Three identical upright tubes run from the warm top of a freezer down to the liquid nitrogen in its bottom. One fills it, one senses level by pressure, and one holds a temperature probe 4 mm thick.

Heights are from the lower edge of the inner shell:
- 24 to 26 mm: a bracket with 10.5 mm holes steadies the tubes. They must reach below it.
- About 811 mm: each is welded into a 10.2 mm hole in the cold inner head.
- 960 to 964 mm: each is welded into a warm bellows cuff with a 10.1 mm bore.
- 988 mm: the top end, where 10 mm compression fittings grip the last 16 mm.

Supply pressure is 1.5 bar, and a relief valve opens at 3.5. Every watt conducted down costs nitrogen. Plan for 300 a year.

The fittings and holes call for a 10 mm outside diameter, which leaves wall and length to settle. A 1 mm wall gives an 8 mm bore. The 4 mm probe drops in freely, and liquid flows with little loss.

Heat argues for a thin wall. Between the cold head and the warm cuff there are only about 150 mm of tube. With 28 mm² of metal, 11 W/m K and 220 K, each tube conducts about 0.5 W. A 2 mm wall would nearly double that. Pressure hardly matters: 0.35 MPa × 4 / 1 is under 2 MPa.

The tube is 979 mm long. Its lower end stands 9 mm above the datum, so it passes 15 mm below the bracket. At the top, 24 mm stand free above the cuff, enough for the fitting's 16.

Standard 304 tube welds to head and cuff and stays tough in the cold. It is simply sawn to length, with no bends or holes.

The model, in FreeCAD:

```python
"""Dip tube. Its lower end is z = 0, 9 mm above the inner shell's lower edge.

DIP_Z gives the heights of its ends above the floor, where that edge lies at 216.
"""

import FreeCAD as App
import Part
from FreeCAD import Vector

DIP_D = 10
DIP_WALL = 1
DIP_Z = (225, 1204)

bore = DIP_D - 2 * DIP_WALL
length = DIP_Z[1] - DIP_Z[0]

tube = Part.makeCylinder(DIP_D / 2, length)
result = tube.cut(Part.makeCylinder(bore / 2, length))
Part.show(result)
```
